Two uprights carry the push handle of a cart, and a removable guard drops over them. Please design the upright; we need 600 a year. All heights are from the floor.

It stands on the 3 mm steel cap of a box post, whose top face is at 749. The box post is 50 wide and 30 deep, with a 24 mm deep hollow, and the cart is pushed along that depth. The handle bar, also steel and 25 in diameter, meets the upright from the side with its axis at 865.

The guard's socket has a 26 mm bore. It must slide on by hand, rest on top of the bar at 877.5, and not tip off when knocked. The socket bends away above, so stay below 945.

A person pushes with up to 250 N at the bar, and at worst one upright takes it all.

The socket's 26 mm bore leads me to a standard 25 mm round tube, with 0.5 all round for paint and easy sliding. I choose S235 because it is welded at the foot and at the bar.

The push acts 865 - 749 = 116 above the foot, so the worst moment is 250 x 116 = 29 N m. With a 2 mm wall the tube's section modulus is 770 mm³, and the stress 38 MPa. A thicker wall would only add weight.

At 25 across, the tube just spans the 24 mm hollow of the box post. Its front and back, with their weld, therefore reach the post's walls, and the push bends the thin cap only a little.

I saw it to 191, so that it ends at 940. That leaves 62.5 standing inside the socket, two and a half diameters, which keeps the guard upright without a fastener. The socket can only come down to 877.5 if no weld stands in its way, and 0.5 of play leaves no room for a fillet. So weld the bar to the upright round its sides and underside, and leave the top 16 mm of its width bare. Both ends are square and there are no holes; the bar is the piece that gets notched.

The part in FreeCAD (millimetres):

```python
"""Handle post. z = 0 is its foot on the cap, 749 above the floor."""

import FreeCAD as App
import Part
from FreeCAD import Vector

CART_SHEET = 3
POST_TOP = 746
HANDLE_D = 25
HANDLE_WALL = 2
HANDLE_TOP = 940


def round_tube(d, wall, start, end):
    base = Vector(0, 0, start)
    outer = Part.makeCylinder(d / 2, end - start, base)
    bore = Part.makeCylinder(d / 2 - wall, end - start, base)
    return outer.cut(bore)


post = round_tube(HANDLE_D, HANDLE_WALL, 0, HANDLE_TOP - POST_TOP - CART_SHEET)

result = post
Part.show(result)
```
